This cover closes the battery opening in the back of a slim remote control. Take the remote's front edge, centre line and key face as datum: the opening is 26 mm wide, runs from y = 24 to 78.8 with 1 mm corners, and goes through a back wall that lies between z = 8.6 and 10. Small ledges under the two front corners support the cover at z = 8.6, leaving 21 mm free between them. At (0, 74.5) a round well 8.4 mm across leads down to a seat at z = 6.9, and below it an M2 threaded insert starts at z = 5.8. Users open it with a small screwdriver to change a coin cell, and it must stay shut when the remote is dropped. 50,000 a year.

One screw and one hook are enough to hold a plate this small, and leave only one screw to undo.

The cover is moulded in ABS, 1.4 mm thick like the wall round it, so both faces lie flush. It measures 25.8 × 54.5 mm, with 0.1 mm of play at the sides and rear and 0.2 mm in front.

A tongue 12 mm wide and 1.1 mm thick reaches 1.5 mm under the front edge of the opening, between the two ledges. The cover goes in tilted, tongue first, and is then pressed down.

At the rear a 6.8 mm lug stands on the seat at z = 6.9. An M2 screw passes through it, with its head seated 2 mm below the surface. The 1.1 mm of plastic left under the head is clamped straight onto the seat, so tightening doesn't bend the plate.

The part in CadQuery (millimetres):

```python
"""Cell cover. Its tongue hooks under the back, and the rear screw holds it down."""

import cadquery as cq

gap = 0.1
small_hole = 2.5
remote_h = 10
remote_wall = 1.4
remote_screws = [(-15, 4.8), (15, 4.8), (0, 74.5)]
hatch_w = 26
hatch_y0 = 24
hatch_y1 = 78.8
hatch_lug_z = 6.9

floor = remote_h - remote_wall

cover = (
    cq.Workplane("XY", origin=(0, hatch_y0 + 0.2, floor))
    .box(
        hatch_w - 2 * gap,
        hatch_y1 - gap - (hatch_y0 + 0.2),
        remote_wall,
        centered=(True, False, False),
    )
    .edges("|Z")
    .fillet(1)
)

tongue = cq.Workplane("XY", origin=(0, hatch_y0 - 1.5, floor - 1.1)).box(
    12, 3.5, 1.1, centered=(True, False, False)
)

lug = (
    cq.Workplane("XY", origin=(0, 0, hatch_lug_z))
    .pushPoints(remote_screws[2:])
    .circle(6.8 / 2)
    .extrude(floor - hatch_lug_z)
)

result = (
    cover.union(tongue)
    .union(lug)
    .copyWorkplane(cq.Workplane("XY", origin=(0, 0, remote_h)))
    .pushPoints(remote_screws[2:])
    .cboreHole(small_hole, 4.6, 2)
)
```
